At the root of a robot arm, this part carries the turning output of a reducer over to the next link. Heights are from the reducer's output face.

- Output face: 57 mm across. Ten M3 threads lie on a 47.6 mm circle at 30° steps, without 90° and 270°. Two 3 mm dowels stand 4 mm proud at 45° and 270°. A centring boss is 18 mm across and 2 mm high.
- Fixed ring and tube round it: 80 mm outside, ending 3.5 mm below the face. Nothing may rub.
- Next link: its collar has a 70 mm bore, 12.3 mm deep, and an 80 mm rim that starts 3 mm above the face. Twelve M2.5 screws, at 30° steps from 15°, and one 4 mm dowel, at 300°, enter it radially, 6.5 mm above the face.
- Leads pass through the middle.
- Torque 60 N m, and 120 N m for moments; bending up to 120 N m.
- 200 a year.

The part has to turn a ring of axial screws into a ring of radial ones within a short length. It is turned from 7075-T6, since small threads carry the whole arm.

A 4 mm web lies on the output face and takes ten countersunk M3 screws. At 120 N m each must hold 120 / 0.0238 / 10 = 500 N. Bending of 120 N m pulls on the worst of them with about 1.2 kN, and a tightened M3 clamps with more. The two dowels back them up in radial slots, so that they don't fight the centring boss.

Outside, an 80 mm rim, 6 mm wide, reaches down round the output and stops 0.5 mm above the fixed ring. Above it stands a spigot, 70 mm across and 12 mm long, which guides the link's collar against bending. Its wall is 7 mm thick at the radial screws, for the M2.5 threads and the tight dowel hole, and only 3 mm beyond, which leaves room for the leads. Twelve radial screws share 120 / 0.035 = 3.4 kN, about 290 N each. Bending of 120 N m adds up to 2 × 120 / 0.035 / 12 = 570 N along the axis, so the worst screw holds about 640 N. On the 3.4 mm² of an M2.5 that is 190 MPa in shear, about half of what class 8.8 bears before it yields.

The part in FreeCAD (millimetres):

```python
"""Large roll flange. Its rim is the bright band of a roll joint; the next link is keyed and screwed round its spigot."""

import FreeCAD as App
import Part
from FreeCAD import Vector

FIT = 0.02
LEAD = 0.3
TEN_SCREWS = [a for a in range(0, 360, 30) if a % 180 != 90]
FLANGE = 3
KEY_ANGLE = 300
DOWEL_PLAY = 0.05
DOWEL_FLOAT = 0.4  # a slot is so much longer than its dowel


class Drive:
    """One size of joint drive. Its fixed parts lie below z = 0, and the reducer's output face stands FLANGE above."""

    r = 35
    spline_r = 28.4
    out_r = 23.8
    out_m = 3
    mount_m = 3
    radial_m = 2.5
    radials = 12
    inner_r = 9
    band_r = 40
    band = 6
    ring = 7
    spigot = 12
    collar_pin = (4, 8)
    roll_web = 4
    out_angles = TEN_SCREWS
    out_dowels = (45, 270)


LARGE = Drive()
PITCHES = {2: 0.4, 2.5: 0.45, 3: 0.5, 4: 0.7, 5: 0.8, 6: 1, 8: 1, 10: 1.5}  # coarse, except M8 x 1


def clearance(m):
    return {2: 2.4, 2.5: 2.9, 3: 3.4, 4: 4.5, 5: 5.5, 6: 6.6, 8: 9, 10: 11}[m]


def placed(shape, places):
    return [shape.transformed(p.toMatrix()) for p in places]


def tapped(places, m, depth):
    return placed(drill_shape(m, depth + 2 * PITCHES[m], tap=depth), places)


def sunk(places, m, depth, below=0):
    """Holes for ISO 10642 screws, whose heads lie so far below the face."""
    return placed(drill_shape(clearance(m), depth + 0.5, sink=2.24 * m + 2 * below), places)


def doweled(places, d, depth, tight=False, play=DOWEL_PLAY):
    """Reamed for a dowel: tight in the piece that keeps it, a slip fit in the other."""
    return placed(drill_shape(d - 0.02 if tight else d + play, depth + 0.5), places)


def spaced(first, count):
    return [first + 360 * k / count for k in range(count)]


def circle(r, z, angles):
    return [App.Placement(Vector(0, 0, 0), App.Rotation(Vector(0, 0, 1), a))
            * App.Placement(Vector(r, 0, z), App.Rotation()) for a in angles]


def radial(r, z, angles):
    outward = App.Placement(Vector(0, 0, 0), App.Rotation(Vector(0, 1, 0), 90))
    return [p * outward for p in circle(r, z, angles)]


def turned(*corners):
    """Revolves corners (radius, z) about Z; a third number chamfers that corner."""
    points = []
    for before, here, after in zip(corners[-1:] + corners[:-1], corners, corners[1:] + corners[:1]):
        p = Vector(here[0], 0, here[1])
        if len(here) > 2:
            points += [p + (Vector(q[0], 0, q[1]) - p).normalize() * here[2] for q in (before, after)]
        else:
            points.append(p)
    section = Part.Face(Part.makePolygon(points + points[:1]))
    return section.revolve(Vector(0, 0, 0), Vector(0, 0, 1), 360)


def drill_shape(d, depth, tap=0, sink=0):
    core = d - PITCHES[d] if tap else d
    mouth = [(sink / 2 + 0.1, 0.1), (d / 2, (d - sink) / 2)] if sink else [(d / 2, 0.1)]
    thread = [(d / 2, -tap), (core / 2, -tap)] if tap else []
    return turned((0, 0.1), *mouth, *thread, (core / 2, -depth), (0, -depth - 0.3 * core))


def dowel_slots(places, d, depth):
    """Where a pilot centres a bought unit, its dowels take torque on the flanks of slots, and are free in radius, along X of these places."""
    r = (d + DOWEL_PLAY) / 2
    x = (DOWEL_FLOAT - DOWEL_PLAY) / 2
    slot = Part.Wire([
        Part.LineSegment(Vector(-x, -r, 0), Vector(x, -r, 0)).toShape(),
        Part.Arc(Vector(x, -r, 0), Vector(x + r, 0, 0), Vector(x, r, 0)).toShape(),
        Part.LineSegment(Vector(x, r, 0), Vector(-x, r, 0)).toShape(),
        Part.Arc(Vector(-x, r, 0), Vector(-x - r, 0, 0), Vector(-x, -r, 0)).toShape(),
    ])
    return placed(Part.Face(slot).extrude(Vector(0, 0, -depth - 0.5)), places)


def output_screws(d, r, key=False):
    return radial(r, d.band + d.ring / 2, [KEY_ANGLE] if key else spaced(15, d.radials))


def output_bores(d, z, thick):
    return sunk(circle(d.out_r, z, d.out_angles), d.out_m, thick)


def output_slots(d, z, thick):
    return circle(d.out_r, z, d.out_dowels), d.mount_m, thick


def roll_flange_bores(d):
    wall = d.r - d.out_r - 2
    return (output_bores(d, FLANGE + d.roll_web, d.roll_web) + tapped(output_screws(d, d.r), d.radial_m, wall)
            + doweled(output_screws(d, d.r, key=True), d.collar_pin[0], wall - 1, True))


d = LARGE

top, web, recess, skirt = d.band + d.spigot, FLANGE + d.roll_web, d.out_r + 4.1, d.spline_r + 0.3
flange = turned((d.inner_r, FLANGE, LEAD), (skirt, FLANGE), (skirt, 0, LEAD), (d.band_r, 0, LEAD), (d.band_r, d.band, LEAD), (d.r - FIT, d.band), (d.r - FIT, top, LEAD),
                (d.r - 3, top, LEAD), (d.r - 3, d.band + d.ring), (recess, d.band + d.ring, LEAD), (recess, web), (d.inner_r, web, LEAD))
flange = flange.cut(roll_flange_bores(d))
flange = flange.cut(dowel_slots(*output_slots(d, web, d.roll_web)))

result = flange
Part.show(result)
```
